An aileron servo has to be held inside each wing of a cargo drone, reached from below through a 97 x 43 mm opening in the lower skin, with 20 mm of depth above it. The two wings are mirror images but should share one piece, of which 200 a year are needed. The servo body is 35 mm along its shaft, 30 mm wide and 10 mm thick, with 1.5 mm lugs at mid-thickness and screws 36.4 mm apart; its shaft lies 6 mm aft of the opening's centre, and its 18 mm lever swings in a plane 4 mm from the body. A cable arrives at the servo's far end and is plugged in by hand, a 96 x 42 mm hatch closes the opening with 2.9 mm tapping screws at ±43.5 and ±16 mm, and the servo's peak torque is 1 N m. Once the frame is bonded in and the upper skin is on, the wing is filled with poured foam.

One piece for two mirrored wings means two pockets, one on each side of the lever's slot. Only one is used. Pockets, lug seats and a cross bore from several directions make this a job for sintered PA12, which needs no tool.

The frame is 108 x 52 mm, so a rim of about 5 mm laps the skin round the opening and gives the adhesive its area. Only where the plug's channel runs in over the skin, for 20 mm at each end, is the rim down to 2 mm. It is 12 mm thick, which leaves 1.9 mm of floor over the 10.1 mm pockets. The pockets have 0.2 mm of play on each side.

The lugs rest on ledges at mid-depth. At 1 N m the torque alone puts 1 / 0.0364 = 27 N on each of the two lugs, as a pull on one screw and a push on the other's ledge. The pushrod also drags the 18 mm lever sideways with 1 / 0.018 = 56 N, 23 mm along the shaft from the screws. That puts 28 N across and 56 x 23 / 36.4 = 35 N along the shaft on each screw, 45 N together. On 5 mm of a 2.2 mm screw this is 45 / (2.2 x 5) = 4 MPa, so small tapping screws in nylon hold both. A 20 mm wide channel takes the plug and a bend of cable. It leaves 6.5 mm on each side of the 7 mm wide plug, too little for fingers, so the servo is plugged in before it is seated, and the cable needs some 30 mm of slack. A 6 mm bore lets the cable in from either end, before its plug is put on. The hatch's screws cut their thread in 2.2 mm pilots. These four pilots and the four for servo screws go right through. Foam would clog the hatch's and run out at the opening; through the servo's, as through the bore, it would get into the pockets. Before the upper skin goes on, tape closes the pilots and the bore's free end, and seals the cable's conduit to the other end.

The part in CadQuery (millimetres):

```python
"""Servo frame."""

import cadquery as cq

SIDES = (1, -1)
HATCH_SCREW = (43.5, 16)
SERVO_FRAME = (108, 52, 12)
SERVO, SERVO_GAP, SERVO_AXIS = (30, 10, 35), 4, 6
SERVO_LUG, SERVO_SCREW_Y = (5.6, 1.5), 18.2


def four(x, y):
    return [(x, y), (-x, y), (-x, -y), (x, -y)]


SERVO_SCREWS = [(-SERVO_GAP - SERVO[2] / 2, way * SERVO_SCREW_Y) for way in SIDES]


def both_sides(points):
    return [*points, *((-x, y) for x, y in points[::-1])]


frame = (
    cq.Workplane("XY")
    .box(*SERVO_FRAME, centered=(True, True, False))
    .edges("|Z")
    .fillet(4)
    .pushPoints([(side * (SERVO_GAP + SERVO[2] / 2), 0) for side in SIDES])
    .rect(SERVO[2] + 0.4, SERVO[0] + 0.4)
    .cutBlind(SERVO[1] + 0.1)
    .pushPoints([(side * SERVO_SCREWS[0][0], 0) for side in SIDES])
    .slot2D(2 * SERVO_SCREW_Y + SERVO_LUG[0] + 0.6, SERVO_LUG[0] + 0.6, 90)
    .cutBlind((SERVO[1] + SERVO_LUG[1]) / 2)
    .pushPoints(both_sides(SERVO_SCREWS))
    .circle(0.85)
    .cutThruAll()
    .pushPoints([(0, SERVO_AXIS)])
    .rect(2 * SERVO_GAP, 16)
    .cutBlind(SERVO[1] + 0.1)
    .pushPoints([(0, 0)])
    .rect(SERVO_FRAME[0] - 4, 20)
    .cutBlind(SERVO[1] + 0.1)  # room for the servo's plug and its cable
    .cut(
        cq.Workplane("YZ", origin=(0, 0, SERVO[1] / 2))
        .circle(3)
        .extrude(SERVO_FRAME[0] / 2, both=True)
    )
    .pushPoints(four(*HATCH_SCREW))
    .circle(1.1)
    .cutThruAll()
)

result = frame
```
